- A hood over the fan's intake in an incubator chamber. The fan must draw its air from under the ceiling, not from the top shelf, so that the shelves stay evenly warm.
- It mounts on the flat front face of the rear air duct, on two M4 nuts set 256 mm apart at one height. Datum: the point midway between them.
- Intake: 49 holes of 10 mm within an 88 mm square, centred 10 mm below the datum. The hood must not throttle them.
- Above: the rear duct ends at 61 mm and the ceiling is at 85.5 mm.
- Below: the top tray's rim is at 93 mm, and starts 10 mm in front of the duct's face.
- Air at 37 °C and 95% humidity; condensate must not collect.
- Comes off without tools, for 70% ethanol or an autoclave at 121 °C.
- 2,000 a year.

The hood is a shallow box, open at the top and closed in front, at the sides and below, so the intake draws mainly from above. One blank of 1 mm stainless 304 is laser cut, folded and polished. It needs no welding and no tool of its own at 2,000 a year.

Inside it is 200 mm wide and 30 mm deep. Its mouth is 200 × 30 = 6,000 mm², against 49 × 78.5 = 3,850 mm² of intake holes, so the holes remain the narrowest place. The mouth is level with the rear duct's top and leaves 24.5 mm under the ceiling for air to come in.

In front, the floor is 65 mm below the nuts, under the lowest holes and well above the top tray. It stops 3 mm short of the rear duct's face, to let condensate out there. On a level floor drops would stay and condensate could collect, so the floor has a fall of 5° toward the duct: folded by 85° instead of 90°, its rear edge comes about 2.4 mm lower, still well clear of the tray. The slit under each side grows with the fall, from 1.5 mm in front to 3.9 mm at the rear; that is about 70 mm² a side, little beside the mouth's 6,000 mm².

Side flanges lie flat on the duct's face. Each has one 4.5 mm hole for a thumb screw, 27 mm out from the hood's side, where fingers can reach it.

CAD program (FreeCAD, mm):

```python
"""Top duct: the hood. Open at the top, so that the fan draws from under the ceiling.

The origin is on the ground, under the middle of the cabinet's back; y points forward and z up.
The brief's datum, midway between the nuts on the rear duct's face, is at (0, 78, 815).
"""

import FreeCAD as App
import Part
from FreeCAD import Vector

T = 1
DUCT_FACE = 78
HOOD_HALF, HOOD_OUT, HOOD_Z, HOOD_SCREWS = 100, 30, (750, 876), [(-128, 815), (128, 815)]
FALL = 2.36  # of the floor toward the duct, 5 degrees over its 27 mm, so that condensate runs off


def outline(corners):
    """A face from (point, radius) corners."""
    edges, ends = [], []
    for i, (p, r) in enumerate(corners):
        u = (corners[i - 1][0] - p).normalize()
        v = (corners[(i + 1) % len(corners)][0] - p).normalize()
        cosine = u.dot(v)
        reach = r * ((1 + cosine) / (1 - cosine)) ** 0.5  # from the corner to the ends of its arc
        start, end = p + u * reach, p + v * reach
        ends.append((start, end))
        if r:
            middle = p + (u + v).normalize() * (r * ((2 / (1 - cosine)) ** 0.5 - 1))
            edges.append(Part.Arc(start, middle, end).toShape())
        else:
            edges.append(None)
    wire = []
    for i, arc in enumerate(edges):
        if arc:
            wire.append(arc)
        wire.append(Part.makeLine(ends[i][1], ends[(i + 1) % len(ends)][0]))
    return Part.Face(Part.Wire(wire))


def folded(along, t, path):
    """Folded sheet, lying to the left of the path; the inside radius is one thickness."""
    axis = Vector(along).normalize()
    left = [axis.cross(b - a).normalize() for a, b in zip(path, path[1:])]
    near, far = [], []
    for p, m, n in zip(path, left[:1] + left, left + left[-1:]):
        q = p + (m + n) * (t / (1 + m.dot(n)))
        turn = m.cross(n).dot(axis)
        if abs(turn) < 1e-6:
            radii = (0, 0)
        elif turn > 0:
            radii = (2 * t, t)
        else:
            radii = (t, 2 * t)
        near.append((p, radii[0]))
        far.append((q, radii[1]))
    return outline(near + far[::-1]).extrude(along)


half, (low, high), out, edge = HOOD_HALF, HOOD_Z, DUCT_FACE + HOOD_OUT, HOOD_SCREWS[1][0] + 10

bottom = low + 1.5
front = folded(Vector(0, 0, high - bottom), T, [
    Vector(-edge, DUCT_FACE, bottom),
    Vector(-half, DUCT_FACE, bottom),
    Vector(-half, out, bottom),
    Vector(half, out, bottom),
    Vector(half, DUCT_FACE, bottom),
    Vector(edge, DUCT_FACE, bottom),
])

side = 1.5 - half
floor = folded(Vector(-2 * side, 0, 0), T, [
    Vector(side, out, high),
    Vector(side, out, low),
    Vector(side, DUCT_FACE + 3, low - FALL),
])

duct = front.fuse(floor).removeSplitter()
for x, z in HOOD_SCREWS:
    duct = duct.cut(Part.makeCylinder(4.5 / 2, T, Vector(x, DUCT_FACE, z), Vector(0, 1, 0)))

result = duct
Part.show(result)
```
